A machine setter turns this screw to meter the puff of air that frees a part from a suction pad.

Bore in a plastic block, in mm from the outer face:
- 4.3 wide to 8.2, then M3 x 0.5 thread to 16.0, then 2.5 wide to 18
- seat: the edge of a 1.2 hole at 18, where air enters
- air leaves sideways at 15.4
- a 1 mm pin crosses the bore at 3.5, its centre 1.65 off the axis

Requirements:
- clockwise shuts it fully; open, it passes at least 0.8 mm²
- turned by a small screwdriver, and never proud of the block
- sealed by a 2.5 x 1 O-ring, whose friction keeps the setting
- cannot be screwed or blown out at 0.7 MPa, which pushes with 10 N
- 30,000 a year

The cone comes first. It tapers from 2 to 0.4 mm over 2.4 mm and meets the 1.2 mm seat halfway along. Backed off by 1 mm, it is 0.53 mm thick in the seat's plane and leaves 0.9 mm². At M3's 0.5 mm pitch that takes two turns, enough for fine setting.

A neck 2.3 mm long and 2.2 mm thick passes the cross pin. The pin stops the needle at full opening, with the head still 0.3 mm inside the block, so the needle stays captive.

Behind the neck a groove of 2.6 mm root squeezes the O-ring by 15 %. That seals the bore and supplies the friction. A relief before the thread gives the threading tool a run-out.

Brass bar suits turning all of this in line. The 0.6 mm screwdriver slot is milled afterwards, and a thin nickel coat finishes it.

The model, in build123d:

```python
"""Release needle. Slotted head at z = 0, then the stop pin's neck, O-ring, M3 thread and the cone."""

from build123d import *

THICK = 16
RING_GROOVE = 1.3
NEEDLE_D = 4.3
SCREW_SLOT = (0.6, 0.8)
NEEDLE_X, NEEDLE_TRAVEL, NEEDLE_RING, NEEDLE_THREAD = 0.8, 1, 5.25, (7.7, 13.9)
NEEDLE_SEAT_X = 18
CUT = Mode.SUBTRACT


def span(size, middle=0):
    return middle - size / 2, middle + size / 2


def raise_sketch(outline, axis, start, end, taper=0, mode=Mode.ADD):
    """Extrudes a sketch of (y, z), (x, z) or (x, y) along x, y or z; with a taper it narrows toward its end."""
    plane = {"x": Plane.YZ.offset(start), "y": Plane.XZ.offset(-start), "z": Plane.XY.offset(start)}[axis]
    way = Vector(0, 0, 1 if (end > start) != (axis == "y") else -1)
    features = []
    for face in outline.faces():
        with BuildPart(mode=Mode.PRIVATE) as feature:
            extrude(face, amount=abs(end - start), dir=way)
            if taper:
                draft(feature.faces().filter_by(Axis.Z, reverse=True), Plane((0, 0, 0), z_dir=way), taper)
        features.append(plane * feature.part)
    add(features, mode=mode)


def pad(axis, start, end, u, v, r=0, taper=0, mode=Mode.ADD):
    with BuildSketch() as outline:
        with Locations((sum(u) / 2, sum(v) / 2)):
            Rectangle(u[1] - u[0], v[1] - v[0])
        if r:
            fillet(outline.vertices(), r)
    raise_sketch(outline, axis, start, end, taper, mode)


def pocket(axis, start, end, u, v, r=0, taper=0):
    pad(axis, start, end, u, v, r, taper, CUT)


def turn(corners, mode=Mode.ADD):
    """Revolves (diameter, height) corners about z."""
    with BuildSketch(Plane.XZ) as section:
        Polygon(*[(d / 2, z) for d, z in corners], align=None)
    revolve(section.sketch, Axis.Z, mode=mode)


def groove(at, root, width=RING_GROOVE):
    low, high = span(width, at)
    turn([(root, low), (THICK, low), (THICK, high), (root, high)], CUT)


d, (first, last), seat = NEEDLE_D - 0.1, NEEDLE_THREAD, NEEDLE_SEAT_X - NEEDLE_X - NEEDLE_TRAVEL / 2
head = first - RING_GROOVE
with BuildPart() as needle:
    turn([(0, 0), (d, 0), (d, head), (3, head), (3, last - 0.5), (2, last), (2, seat - 1.2), (0.4, seat + 1.2), (0, seat + 1.2)])
    groove(2.55, 2.2, 2.3)
    groove(NEEDLE_RING, NEEDLE_D - 1.7)
    groove((head + first) / 2, 2.3)
    pocket("z", 0, SCREW_SLOT[1], span(SCREW_SLOT[0]), span(2 * d))

result = needle.part
```
